Plastic skin panels hang on steel outriggers that stand square to them. We need the small connector, 52 in each vehicle and 2,600 a year.

Take the panel's inner face as the datum. The panel is 4 mm ABS, flat where the connector sits, and painted outside, where no fastener may show. The outrigger is 3 mm steel with a hole centred 26 mm in from the datum. An M6 screw comes through that hole from the outrigger's far side, with 11 to 12 mm of thread. Nobody can reach the connector's back to hold a nut. Some of the screws have a shoulder, so that the panel can slide; that is no concern of this part, except that the screw must lock up tight in it.

Each connector carries about 1 kg of panel; take 30 N with bumps. Spray, salt, -20 to 45 °C.

Two faces at right angles and a thread: a slice of angle bar does all of it. At 2,600 a year, sawing stock bar is quick and needs no tool.

The bar is 40 x 40 x 8 mm in aluminium 6063-T6, which needs no coating against spray. Each slice is 30 mm long.

One leg is bonded to the panel, so nothing shows outside. Its 40 x 30 mm face spreads 30 N over 1,200 mm², or 0.025 MPa in shear. The screw holds 26 mm in from the panel, so the load also pries at the bond with 30 x 26 = 780 N·mm. Across the face's 30 mm side that is 780 / (40 x 30² / 6) = 0.13 MPa of pull at the edge, which still asks little of the adhesive or the ABS.

The other leg has an M6 thread tapped straight through, 26 mm from the panel, in line with the outrigger's hole. The 8 mm wall gives the thread 1.3 diameters of length in aluminium, enough to tighten a screw firmly without a nut or an insert. The hole is in the middle of the slice, so the same piece fits either way up.

CAD program (CadQuery, mm):

```python
"""Panel bracket. One leg is bonded to a panel, the other tapped M6."""

import cadquery as cq


def angle_bar(leg, wall, length, holes=()):
    """Equal angle along z, its heel on the axis; holes (x, z, d) pass through the leg that lies along x."""
    part = (
        cq.Workplane("XY")
        .polyline([(0, 0), (leg, 0), (leg, wall), (wall, wall), (wall, leg), (0, leg)])
        .close()
        .extrude(length / 2, both=True)
    )
    for x, z, d in holes:
        part = part.cut(cq.Workplane("XZ").center(x, z).circle(d / 2).extrude(wall, both=True))
    return part


BRACKET = (40, 8)
BRACKET_L = 30
BRACKET_HOLE = 26

result = angle_bar(*BRACKET, BRACKET_L, [(BRACKET_HOLE, 0, 6)])
```
